At 14,000 rpm this wheel body carries the rubber tyre that throws table tennis balls. It sits on a brass pin of 6 mm, 8.8 mm long from the face of a 9 mm collar, and an M3 screw with a 9 mm washer holds it at the pin's end. The tyre is 10 mm wide, is glued to the rim, pulls outward on it as it spins, and has a bore of 41.8 mm; its middle must run in the plane of the collar's face. Screw heads stand 6.6 mm from that plane on the motor's side, 21 mm from the axis. Balls strike with up to 34 N, and a motor of 16 mN m at most drives it. The launcher is built 4,000 times a year, and any imbalance is heard.

Speed sets the needs here: low weight, true running and a tyre that can't wander. I mould the wheel in ABS. The spinning tyre pulls outward on the rim with about 0.24 MPa, which adds 0.24 x 21 / 2 = 2.5 MPa in a rim 2 mm thick, far below what ABS bears.

The rim is 10 mm wide and centred on the collar's face, which leaves 1.6 mm to the screw heads. It grows from 41.8 to 42 mm, so the tyre tightens as it is pushed on, up to a lip of 1.2 mm on the side away from the motor. This slight stretch only seats the tyre; at speed the glue holds it.

A web of 2.2 mm joins rim and hub. The hub is 9 mm long on a pin of 8.8, so the screw clamps the wheel against the collar and not the washer against the pin. Two equal ribs stand opposite each other on the hub. One takes the gate, clear of the washer, and the other balances it.

The part in FreeCAD (millimetres):

```python
"""Throw wheel."""

import FreeCAD as App
import Part
from FreeCAD import Vector
import math

DRAFT = 0.6
RIM_R = 21
WHEEL_W = 10
tan = lambda a: math.tan(math.radians(a))


def rect(u0, u1, v0, v1, r, z):
    """A closed wire at height z: a rectangle with rounded corners."""
    arcs = []
    for u, v, start in ((u1 - r, v0 + r, -90), (u1 - r, v1 - r, 0), (u0 + r, v1 - r, 90), (u0 + r, v0 + r, 180)):
        angles = [math.radians(start + turn) for turn in (0, 45, 90)]
        arcs.append([Vector(u + r * math.cos(a), v + r * math.sin(a), z) for a in angles])
    edges = []
    for arc, after in zip(arcs, arcs[1:] + arcs[:1]):
        edges += [Part.Arc(*arc).toShape(), Part.LineSegment(arc[2], after[0]).toShape()]
    return Part.Wire(edges)


def turned(profile):
    """Revolves a profile of (radius, place along the axis)."""
    corners = [Vector(r, 0, t) for r, t in profile]
    face = Part.Face(Part.makePolygon(corners + corners[:1]))
    return face.revolve(Vector(0, 0, 0), Vector(0, 0, 1), 360)


PIN_D = 6
WHEEL_HUB = 9
WHEEL_GATE = 7


def make_wheel():
    """The tyre is pushed up to a lip on the side away from the motor."""
    w, lip = WHEEL_W / 2, 1.2
    wheel = turned([(PIN_D / 2 + 0.03, 0), (RIM_R - 2.1, 0), (RIM_R - 1.9, -w), (RIM_R - 0.1, -w), (RIM_R, w), (RIM_R + lip, w), (RIM_R + lip, w + lip), (RIM_R - 1.9, w + lip), (RIM_R - 2.1, 2.2),
                    (5.6, 2.2), (5.4, WHEEL_HUB), (PIN_D / 2 + 0.13, WHEEL_HUB)])
    wheel = wheel.makeFillet(1, [e for e in wheel.Edges if isinstance(e.Curve, Part.Circle) and e.Curve.Radius > 5 and abs(e.Curve.Center.z - 1.1) < 1.2])

    # two ribs, for balance; one takes the gate, clear of the washer
    end = WHEEL_GATE + 1.4
    inset = (WHEEL_HUB - 2) * tan(DRAFT)
    rib = Part.makeLoft([rect(4, end, -1.1, 1.1, 0.9, 2),
                         rect(4 + inset, end - inset, -1.1 + inset, 1.1 - inset, 0.9 - inset, WHEEL_HUB)], True, True)
    return wheel.multiFuse([rib, rib.rotated(Vector(0, 0, 0), Vector(0, 0, 1), 180)]).removeSplitter()


result = make_wheel()
Part.show(result)
```
